Design the rear closure of a small toy gearmotor. Zero is the middle of the case's open rim, which measures 24.0 x 15.8 mm with rounded corners. There is a solid post in each corner, centred 10.2 and 6.2 mm from the middle.

The motor's back lies flush with the rim, with its axis 6.7 mm from the middle towards one short side. It must not slide back when the wheel is pushed on. Two terminals stand out 1 mm, 3.6 mm either side of that axis across the case. Two wires, 1.3 mm thick, start there and leave in the middle of the other short side. Between the motor and that side the case is empty, 13 mm long and 8 mm deep from the rim. Children will tug at them, and the solder must not feel it.

Other wires pass behind, so stay within 4 mm of the rim. It should open for repair. 80,000 a year.

A shallow ABS tray does it: 24.0 x 15.8 mm, so that it lies flush with the case, and 2.4 deep with a 1 mm floor. That leaves 1.4 mm inside for the terminals and the 1.3 mm wires.

A round pad, 3.6 mm across, rises from the floor to the rim and backs the motor on its axis. It has a 1.6 mm hole in its middle.

The wires leave side by side through a notch 2.4 mm wide. Together they measure 2.6, so the notch pinches them, but only by 0.1 mm each and in a wall 1.05 mm thick. Soft insulation of about 15 MPa, pressed in by 12% over 0.5 mm² on either side, pushes back with 15 x 0.12 x 0.5 = 0.9 N. With friction of 0.5 on two sides, the notch holds about 1 N.

A child pulls with tens of newtons, so the notch alone would leave the tug to the solder. The pair therefore gets an overhand knot just inside the notch, about 5 mm thick, with slack from there to the terminals. It is tied and pulled tight before the wires are soldered, and they are cut about 25 mm longer for it. The knot can't pass the notch, which is 2.4 mm wide and 1.4 high, and it has room in the empty end of the case.

Two 1.2 mm pegs on one diagonal locate the tray. Two 1.4 mm tapping screws on the other hold it, with heads sunk in open corners so that no wire catches. It is moulded in two plates, and a tooth on the core forms the notch.

The model, in CadQuery:

```python
"""Motor lid. The middle of the case's open rim lies at x = 5, z = -10.5; the motor is towards +x, and the tray grows from the rim towards -z."""

import math
import cadquery as cq

DRAFT = 0.6
SIDES = (-1, 1)
GRID = 8
FRAME_PITCH = 6 * GRID
WHEEL_X = 53
CASE_L, CASE_W, CASE_WALL, CASE_R = 24.2, 16, 1.15, 0.8
CASE_X = WHEEL_X - FRAME_PITCH  # the case's middle
LID_H = 2.4
CAP_T = 1
STEP_H = 1.2
DECK_Z = 1.5
POST_X, POST_Y, WELL_D, PEG_D, PEG_H = 10.2, 6.2, 2.9, 1.2, 1.5
CASE_SCREW_D = 1.4
MOTOR_X = 11.7
CAN_L = 12
RIM_Z = DECK_Z - CAN_L  # the rim at the case's -z end, which this lid closes
LID_FLOOR = RIM_Z - LID_H + CAP_T
WIRE_D = 1.3

SCREW_POSTS = [(CASE_X + s * POST_X, s * POST_Y) for s in SIDES]
PEG_POSTS = [(x, -y) for x, y in SCREW_POSTS]
NOTCH_W = 2 * WIRE_D - 0.2


def case_outline(less=0):
    return (
        cq.Sketch()
        .rect(CASE_L - 2 * less, CASE_W - 2 * less)
        .vertices()
        .fillet(CASE_R)
    )


def case_room(post):
    """The room between the walls and the four corner posts."""
    inner_corners = cq.selectors.BoxSelector(
        (-POST_X + 1, -POST_Y + 1, -1), (POST_X - 1, POST_Y - 1, 1)
    )
    return (
        cq.Sketch()
        .rect(CASE_L - 2 * CASE_WALL, CASE_W - 2 * CASE_WALL)
        .rarray(2 * POST_X + 2, 2 * POST_Y + 2, 2, 2)
        .rect(post + 2, post + 2, mode="s")
        .reset()
        .vertices(inner_corners)
        .fillet(post / 2)
    )


def screw_wells():
    """The corners of a cap in which the screws' heads lie."""
    return (
        cq.Workplane("XY", origin=(0, 0, RIM_Z - STEP_H))
        .pushPoints([(x + math.copysign(1, y), y + math.copysign(1, y)) for x, y in SCREW_POSTS])
        .rect(WELL_D + 2, WELL_D + 2)
        .extrude(-LID_H)
        .edges("|Z")
        .fillet(WELL_D / 2)
    )


def case_cap():
    """A tray that closes the case at its -z end, on two pegs and two sunk screws."""
    middle = cq.Workplane("XY", origin=(CASE_X, 0, RIM_Z))
    rim = cq.Workplane("XY", origin=(0, 0, RIM_Z))
    tray = middle.placeSketch(case_outline(0.1)).extrude(-LID_H, taper=DRAFT)
    room = middle.placeSketch(case_room(WELL_D + 2)).extrude(-(LID_H - CAP_T), taper=DRAFT)
    pegs = (
        rim.pushPoints(PEG_POSTS)
        .circle(PEG_D / 2)
        .extrude(PEG_H, taper=math.degrees(math.atan(0.05 / PEG_H)))
    )
    screws = rim.pushPoints(SCREW_POSTS).circle(CASE_SCREW_D / 2 + 0.1).extrude(-LID_H)
    return tray.cut(room).union(pegs).cut(screws).cut(screw_wells())


# pad behind the motor
pad = (
    cq.Workplane("XY", origin=(MOTOR_X, 0, LID_FLOOR))
    .circle(1.8)
    .circle(0.8)
    .extrude(RIM_Z - LID_FLOOR)
)

# notch for the two wires; it pinches them lightly, and the knot tied inside takes the pull
notch = (
    cq.Workplane("XY", origin=(CASE_X - CASE_L / 2, 0, LID_FLOOR))
    .rect(4 * CASE_WALL, NOTCH_W)
    .extrude(LID_H)
)

result = case_cap().union(pad).cut(notch)
```
